The steering console on a tractor's floor still lacks its front wall. The rest is one folded shell, 320 mm wide. It rises 600 mm at the back, slopes up over the top and ends in a short lip at the front. That lip's lower edge is 631 mm above the floor and 210 mm ahead of the back wall. Two flat side plates close the ends.

Your part fills the front from the lip down and ties the console to the 6 mm floor plate. The back wall has its own foot, with screws 25 mm behind it.

The driver steadies himself on the steering wheel, about 0.9 m above the floor; count on 400 N. Hoses and cables come up inside, so the whole console must lift off from above. Ten a year.

Folding this wall in one piece with the shell would leave a channel 210 mm wide between flanks over 600 mm deep, which closes round a press brake's tool. A separate front wall, welded to the lip and the side plates, avoids that.

It is 3 mm S235, laser-cut, 320 mm wide and 631 mm high, with a single bend at the bottom. The bend turns a 40 mm foot outward, away from the hoses, where a spanner reaches the screws from above.

Two 6.6 mm holes lie 260 mm apart in the foot, 25 mm ahead of the wall. Together with the back foot they give a base of 260 mm front to back. A pull of 400 N at 0.9 m then loads one pair of screws with 400 × 0.9 / 0.26 = 1.4 kN, or 0.7 kN each, which is little for M6.

The part in CadQuery (millimetres):

```python
"""Console front. x runs forward, with the back wall's inner face at x = 2175; y is up from the floor, and z runs across from the console's middle."""

import math
import cadquery as cq

BOX_T = 3
BOX_FOOT = 40
BOX_SCREW_X = 130
CONSOLE_Y, CONSOLE_HALF, CONSOLE_H, CONSOLE_SLOPE = (2175, 2385), 160, 600, 20
CONSOLE_LIP = 45
CLEAR = {3: 3.2, 4: 4.5, 5: 5.5, 6: 6.6, 8: 9, 10: 11, 12: 13.5, 14: 15.5}
BEND_R = 4


def tan(degrees):
    return math.tan(math.radians(degrees))


rise = (CONSOLE_Y[1] - CONSOLE_Y[0]) * tan(CONSOLE_SLOPE)
seam = CONSOLE_H + rise - CONSOLE_LIP
x = CONSOLE_Y[1]
outer_r = BEND_R + BOX_T

# A folded sheet that stands on the floor
front = (
    cq.Workplane("XY")
    .moveTo(x, seam)
    .lineTo(x, outer_r)
    .tangentArcPoint((outer_r, -outer_r))
    .lineTo(x + BOX_FOOT, 0)
    .lineTo(x + BOX_FOOT, BOX_T)
    .lineTo(x + outer_r, BOX_T)
    .tangentArcPoint((-BEND_R, BEND_R))
    .lineTo(x + BOX_T, seam)
    .close()
    .extrude(CONSOLE_HALF, both=True)
)

# Screw holes in the foot
front = (
    front.copyWorkplane(cq.Workplane("XZ", origin=(x + BOX_FOOT / 2 + 5, 0, 0)))
    .pushPoints([(0, -BOX_SCREW_X), (0, BOX_SCREW_X)])
    .circle(CLEAR[6] / 2)
    .cutBlind(-BOX_T)
)

result = front
```
